Two equal springs, one at each end, push a hinged wringing blade back down after each upstroke of a mop. Sizes in mm from the hinge axis.

- Each sits on a 4.4 mm pin, in a bay 9 long.
- The blade moves from 6° above level (rest) to 40° (open).
- Seat on the blade: a ramp that starts 10.1 from the axis and rises at 22° to the blade. Its plane passes 3.8 from the axis.
- Fixed seat: a rib in the cover, about 11 along a line that rises at 40° and passes 3.8 above the axis.
- In assembly the cover comes down 5 forward of its seat, slides back while still 10 above it and then drops home, and must catch the unloaded spring.
- Closing torque of each spring: 60 to 75 Nmm at rest, at most 175 Nmm open.
- It works wet, with floor cleaner, and gets no maintenance.
- Quantity: 400,000 a year.

A torsion spring fits round the pin and needs no room of its own. I coil it from 1.2 mm stainless spring steel 301, since plated wire would rust once worn.

The seats pass 3.8 mm from the axis, which sets the coil's outer radius and gives a mean diameter of 6.4 mm. The inside is 5.2 mm, so the coil stays free on the pin as it winds tighter. Its 5.4 turns at 1.3 mm pitch take 8.2 mm of the bay.

With the legs counted as half a turn, the rate is 190,000 x 1.2⁴ / (64 x 6.4 x 5.9) = 163 Nmm/rad, or 2.85 Nmm per degree. A preload of 24° gives 68 Nmm at rest, and the blade's 34° of travel brings it to 165 Nmm. The wire then sees 165 / 0.17 = 970 MPa, and the coil's curvature adds 16% at its inside, which makes 1,130 MPa. Hard-drawn 301 of this size has a strength of about 1,800 MPa and carries that.

The blade's leg is 15 mm long. The other is 21 mm, well past its rib, so that the cover can catch it.

The model shows the spring free, as the coiler makes it: the coil turns through 1,944° and the legs stand 36° apart. Fitted, with the blade at rest, the coil turns through 1,968° and the legs stand 12° apart. Wound to that fitted shape it would have no preload: nothing at rest, and only 34 x 2.85 = 97 Nmm open.

The model, in CadQuery:

```python
"""Scraper spring."""

import cadquery as cq

BLADE_REST = 6
BLADE_OPEN = 40
WIRE_D = 1.2
COIL_R = 3.2
COIL_PITCH = 1.3
LEGS = (21, 15)
LEG_ANGLE = 22
PRELOAD = 24
COIL_ANGLE = 5.5 * 360 + BLADE_REST + LEG_ANGLE - BLADE_OPEN - PRELOAD
COIL_L = COIL_PITCH * COIL_ANGLE / 360
COIL_END = cq.Plane.XY().rotated((0, 0, COIL_ANGLE))
TIPS = cq.Vector(COIL_R, -LEGS[0], -COIL_L / 2), COIL_END.toWorldCoords((COIL_R, LEGS[1], COIL_L / 2))


def make_spring():
    """The coil lies along z, and opening the blade winds it tighter; the first leg runs along y.

    It is drawn free; fitted, with the blade at rest, it is wound tighter by the preload.
    """
    ways = [cq.Vector(0, 1, 0), COIL_END.yDir]
    coil = cq.Wire.makeHelix(COIL_PITCH, COIL_L, COIL_R, center=cq.Vector(0, 0, -COIL_L / 2)).Edges()[0]
    curve = coil._geomAdaptor()
    coil_ways = [
        coil.tangentAt(u, mode="parameter") for u in (curve.FirstParameter(), curve.LastParameter())
    ]
    legs = [
        cq.Edge.makeSpline([TIPS[0], coil.startPoint()], tangents=[ways[0], coil_ways[0] * 0.3], scale=False),
        cq.Edge.makeSpline([coil.endPoint(), TIPS[1]], tangents=[coil_ways[1] * 0.3, ways[1]], scale=False),
    ]
    # one smooth edge from tip to tip
    path = cq.Wire.assembleEdges([legs[0], coil, legs[1]]).clean()
    return (
        cq.Workplane("ZX", origin=TIPS[0].toTuple())
        .circle(WIRE_D / 2)
        .sweep(path, transition="transformed")
    )


result = make_spring()
```
